Needed: the link between a robot's rolling wrist shaft and its palm.

- The shaft ends in a flat face 22 mm across with an 11 mm bore. Two pilot holes for 2.9 mm screws, 13 mm long, lie 8.25 mm to each side of the axis. That face is the datum.
- A thrust washer, 22.4 × 30 mm, lies round the shaft and runs on this part in the plane of the datum.
- The palm's root is 28 mm wide and 16 thick, with an 11 × 12 mm opening for lines. An M4 × 50 bolt with a lock nut crosses it 23.9 mm below the datum. The root's square end is 14.9 mm above the bolt.
- Ten finger lines pass along the axis and draw the palm toward the wrist with up to 530 N.
- The palm must not swing on its bolt.
- Four a year.

The lines' pull should reach the washer without loading the bolt. The fork's floor therefore lies 15 mm above the bolt, 0.1 mm from the palm's square end. The palm butts there, which also stops it swinging. Less the lines' opening and the two screws' counterbores, its end bears on about 28 × 16 − 132 − 60 = 256 mm², so 530 N gives 2.1 MPa.

The disc is 46 mm across, well past the washer, and 8.9 mm thick. An 11 mm bore continues the shaft's way for the lines. The two screws sit in 6.2 mm counterbores, with 4 mm of plastic under their heads.

Two lugs, each 7.9 mm thick and 20 wide, stand 28.2 mm apart. Over both it is 44 mm, which leaves 6 mm of the bolt for the nut. It is an ABS print with the lugs up, so the running face lies on the bed.

CAD program (CadQuery, mm):

```python
"""Wrist fork. Origin: on the shaft's axis, 286.1 mm above the datum, which is at z = FORK_FACE; the palm lies toward -z, and the bolt along x."""

import cadquery as cq

CLEAR = {2: 2.4, 2.2: 2.5, 2.9: 3.2, 3: 3.4, 3.5: 4, 4: 4.5, 5: 5.5, 6: 6.6, 8: 8.4}
WRIST_END = -285
THRUST_WASHER = (22.4, 30, 1)
THRUST_PLAY = 0.1
FORK_FACE = WRIST_END - THRUST_WASHER[2] - THRUST_PLAY
WRIST_HUB = 22
WRIST_BORE = 11
FORK_BASE, HAND_Z = -295, -310
TENON = 28


def pair(x, *rest):
    return [(x, *rest), (-x, *rest)]


fork_screws = pair((WRIST_HUB + WRIST_BORE) / 4, 0)

top = FORK_FACE
part = (
    cq.Workplane("XZ")
    .polyline([(0, top), (23, top), (23, top - 3), (20, FORK_BASE), (0, FORK_BASE)])
    .close()
    .revolve(360, (0, 0, 0), (0, 1, 0))
)

lug = (
    cq.Workplane("YZ", origin=(TENON / 2 + 0.1, 0, 0))
    .moveTo(-10, top - 3)
    .lineTo(-10, HAND_Z)
    .threePointArc((0, HAND_Z - 10), (10, HAND_Z))
    .lineTo(10, top - 3)
    .close()
    .extrude(8 - 0.1)
)
part = part.union(lug).union(lug.mirror("YZ"))

face = cq.Workplane("XY", origin=(0, 0, top))
part = part.cut(face.circle(WRIST_BORE / 2).extrude(-10))
part = part.cut(face.pushPoints(fork_screws).circle(CLEAR[2.9] / 2).extrude(-4))
part = part.cut(face.workplane(offset=-4).pushPoints(fork_screws).circle(6.2 / 2).extrude(-6))
part = part.cut(cq.Workplane("YZ", origin=(-30, 0, HAND_Z)).circle(CLEAR[4] / 2).extrude(60))

result = part
```
